- Closes one half of the underside of a driverless carrier against dust. It comes off for service.
- Datum: x = 0 at the drive wheel, y = 0 at the vehicle's middle, z = 0 at the floor; this half lies at negative y.
- M4 threads, faces at z = 36: y = -20 at x = ±135 and ±405; y = -423 at x = ±160 and ±360; y = -100 at x = ±630.
- Walls: end walls at x = ±645, side wall at y = -438. The other half begins at y = 0.
- Castors swivel about (-535, -310) and (525, -320) and sweep a radius of 105. On the other half, turned round, the two ends change places.
- The drive wheel, 200 in diameter, and its 15 mm carrier plate hang through the pan at x = 0, outboard of y = -312.
- Load: its own weight.
- 80 a year, for both halves.

Only dust and its own weight act on this cover, so it is flat 1.5 mm galvanised sheet, about 5 kg. Cut edges are left bare, and no paint is needed indoors.

The outline is the same at both ends, so one part serves both halves when turned round. Each corner cut-out takes the tighter of the two castors: its edges lie at x = ±405 and y = -190. That is at least 120 mm from either swivel, 15 mm beyond the sweep.

The wheel's notch is 200 mm wide. At the pan's height the wheel is only about 154 mm across, which leaves 23 mm at each end. The notch reaches in to y = -290, 22 mm past the carrier plate.

The ten holes are 5.5 mm for M4 screws, because the threads sit in welded parts that may be slightly off. The edges stop 1 to 2 mm short of the walls and the other pan.

The model, in FreeCAD:

```python
"""Floor pan. Closes half of the underside, but for the wheel and the circles that the castors sweep."""

import FreeCAD as App
import Part
from FreeCAD import Vector

HALF_L = 650
HALF_W = 443
SKIN = 2
WALL = 3
RAIL_Y = 320
OUT_L, OUT_W = HALF_L - SKIN, HALF_W - SKIN  # outside of the lattice walls
IN_L, IN_W = OUT_L - WALL, OUT_W - WALL
SPINE_HALF = 40
PAN_TOP = 36
PAN_T = 1.5
PAN_TAB = 30
WHEEL_D = 200
AXLE_HALF = 310
CASTOR_X = (-535, 525)


def flipped(points):
    return [(-a, b) for a, b in points]


PAN_TABS = [(x, PAN_TAB / 2 - IN_W) for x in (-360, -160, 160, 360)] + [(end * (IN_L - PAN_TAB / 2), -100) for end in (-1, 1)]
SPINE_HOLES = [(x, -SPINE_HALF / 2) for x in range(-405, 406, 270)]
PAN_SCREWS = [Vector(x, y, PAN_TOP - PAN_T) for x, y in PAN_TABS + SPINE_HOLES]


def prism(points, z, depth, r):
    corners = [Vector(x, y, z) for x, y in points]
    outline = Part.makePolygon(corners + corners[:1])
    solid = Part.Face(outline).extrude(Vector(0, 0, depth))
    upright = [e for e in solid.Edges if e.BoundBox.ZLength > depth / 2]
    return solid.makeFillet(r, upright)


def rods(places, d, length):
    return [Part.makeCylinder(d / 2, length, place) for place in places]


end, side, castor_x, castor_y = IN_L - 2, 2 - IN_W, CASTOR_X[1] - 120, 120 - AXLE_HALF
half = [(end, -1), (end, castor_y), (castor_x, castor_y), (castor_x, side), (WHEEL_D / 2, side), (WHEEL_D / 2, 30 - RAIL_Y)]
pan = prism(half + flipped(half)[::-1], PAN_TOP - PAN_T, PAN_T, r=8)
pan = pan.cut(rods(PAN_SCREWS, 5.5, PAN_T))

result = pan
Part.show(result)
```
